Needed: the piece that carries an autosampler's probe up and down a post, 500 a year.

Datum: the post's axis; z from the part's underside.

- Post: 9.96 across, with a flat along its whole length at x = -4.4, hard anodised, dry. Stroke 152 in a free length of 191.
- Drive line: 1.6 plastic tube, parallel to the post at x = -8, arriving from above with up to 6 N either way. Its end can be flattened to 2.8 wide.
- Probe: 3 across, parallel at x = 14; 50 g with its tube. A fixed guide below keeps it from swinging round the post.
- Two clamps hold the probe. Each is a plate 1.8 thick and 5.5 wide round the probe, reaching 3.3 behind its axis, with a stud pointing to +x. Its nut, 8 across, bears 4.5 ahead of the probe's axis.
- Keep it light. Open samples below, acid fumes.

Free length less stroke leaves 39 mm, and the slider takes 32 of it. The line pushes 22 mm from the probe's axis, so with the probe blocked 6 N tilts the slider with 132 N mm. Over 32 mm of guide that is only about 4 N at each end.

Acetal runs dry on the anodised post, with 0.14 mm of play in a 10.1 mm bore. The body is a 19 mm round with a 9 mm wide nose for the probe, milled from solid. Acetal's weak spot is the fumes: strong acids, nitric above all, attack it, and what flakes off can fall into the open samples. For work over such acids the slider must be milled from PVDF instead, which withstands them and adds about 3 g.

The line enters a 1.8 mm hole from the top and is flattened in a side notch 4.5 mm high. The flat can't enter the hole above or below it, so it holds both ways without glue.

Two slots, 2 mm high and 13 mm apart, take the clamps, and the nuts bear on the nose's tip. A window through both sides takes out about 2.5 g.

CAD program (FreeCAD, mm):

```python
"""Z slider. Origin: the post's axis on its underside."""

import math

import FreeCAD as App
import Part
from FreeCAD import Vector

LEAD_IN, EDGE_BREAK = 0.5, 0.3  # chamfers: outer edges of both ends, and the bore's two mouths
PROBE_OFF = 14
PROBE_HOLE = 3.1
SLIDER_H = 32
SLIDER_D = 19
SLIDER_OFF = -1
NOSE_W = 9
NOSE_FILLET = 5.5
SLIDER_BORE, SLIDER_WINDOW = 10.1, (8, 25)
LINE_X = -8
LINE_HOLE = 1.8
LINE_DEEP = 13.5
CRIMP_Z, CRIMP_H, CRIMP_FLOOR = 21, 4.5, -6.6
CLAMP_Z, CLAMP_SLOT, CLAMP_FLOOR = (9.5, 22.5), 2, 10.5


def slab(x, y, z):
    """A box between three pairs of coordinates."""
    return Part.makeBox(x[1] - x[0], y[1] - y[0], z[1] - z[0], Vector(x[0], y[0], z[0]))


def drill(x, d, depth):
    """A hole's cylinder, from the top face down."""
    return Part.makeCylinder(d / 2, depth, Vector(x, 0, SLIDER_H - depth))


def extruded(edges, direction):
    """The solid swept by a closed profile."""
    return Part.Face(Part.Wire([e.toShape() for e in edges])).extrude(direction)


# Outline: a round body and a nose, with a fillet in each corner between them
r, w = SLIDER_D / 2, NOSE_W / 2
centre = Vector(SLIDER_OFF, 0, 0)
fillet_y = w + NOSE_FILLET
fillet_x = SLIDER_OFF + math.sqrt((r + NOSE_FILLET) ** 2 - fillet_y ** 2)
fillet_centre = Vector(fillet_x, fillet_y, 0)
to_body = (centre - fillet_centre).normalize()
to_nose = Vector(0, -1, 0)
on_body = fillet_centre + to_body * NOSE_FILLET
on_fillet = fillet_centre + (to_body + to_nose).normalize() * NOSE_FILLET
on_nose = Vector(fillet_x, w, 0)
nose_end = Vector(PROBE_OFF, w, 0)


def other_side(p):
    return Vector(p.x, -p.y, p.z)


slider = extruded([
    Part.Arc(on_body, Vector(SLIDER_OFF - r, 0, 0), other_side(on_body)),
    Part.Arc(other_side(on_body), other_side(on_fillet), other_side(on_nose)),
    Part.LineSegment(other_side(on_nose), other_side(nose_end)),
    Part.Arc(other_side(nose_end), Vector(PROBE_OFF + w, 0, 0), nose_end),
    Part.LineSegment(nose_end, on_nose),
    Part.Arc(on_nose, on_fillet, on_body),
], Vector(0, 0, SLIDER_H))
end_edges = [e for e in slider.Edges if abs(e.CenterOfMass.z - SLIDER_H / 2) > SLIDER_H / 2 - 0.01]
slider = slider.makeChamfer(LEAD_IN, end_edges)

bore_r = SLIDER_BORE / 2
across = (-SLIDER_D, SLIDER_D)
half_w = SLIDER_WINDOW[0] / 2
low = (SLIDER_H - SLIDER_WINDOW[1]) / 2
high = SLIDER_H - low
window = extruded([
    Part.LineSegment(Vector(half_w, -SLIDER_D, low + half_w), Vector(half_w, -SLIDER_D, high - half_w)),
    Part.Arc(Vector(half_w, -SLIDER_D, high - half_w), Vector(0, -SLIDER_D, high),
             Vector(-half_w, -SLIDER_D, high - half_w)),
    Part.LineSegment(Vector(-half_w, -SLIDER_D, high - half_w), Vector(-half_w, -SLIDER_D, low + half_w)),
    Part.Arc(Vector(-half_w, -SLIDER_D, low + half_w), Vector(0, -SLIDER_D, low),
             Vector(half_w, -SLIDER_D, low + half_w)),
], Vector(0, 2 * SLIDER_D, 0))

cuts = [
    drill(0, SLIDER_BORE, SLIDER_H),
    Part.makeCone(bore_r, bore_r + EDGE_BREAK, EDGE_BREAK, Vector(0, 0, SLIDER_H - EDGE_BREAK)),
    Part.makeCone(bore_r + EDGE_BREAK, bore_r, EDGE_BREAK),
    drill(PROBE_OFF, PROBE_HOLE, SLIDER_H),
    drill(LINE_X, LINE_HOLE, LINE_DEEP),
    window,
    slab((-SLIDER_D, CRIMP_FLOOR), across, (CRIMP_Z, CRIMP_Z + CRIMP_H)),
]
for z in CLAMP_Z:
    cuts.append(slab((CLAMP_FLOOR, 2 * PROBE_OFF), across, (z - CLAMP_SLOT / 2, z + CLAMP_SLOT / 2)))
for tool in cuts:
    slider = slider.cut(tool)

result = slider.removeSplitter()
Part.show(result)
```
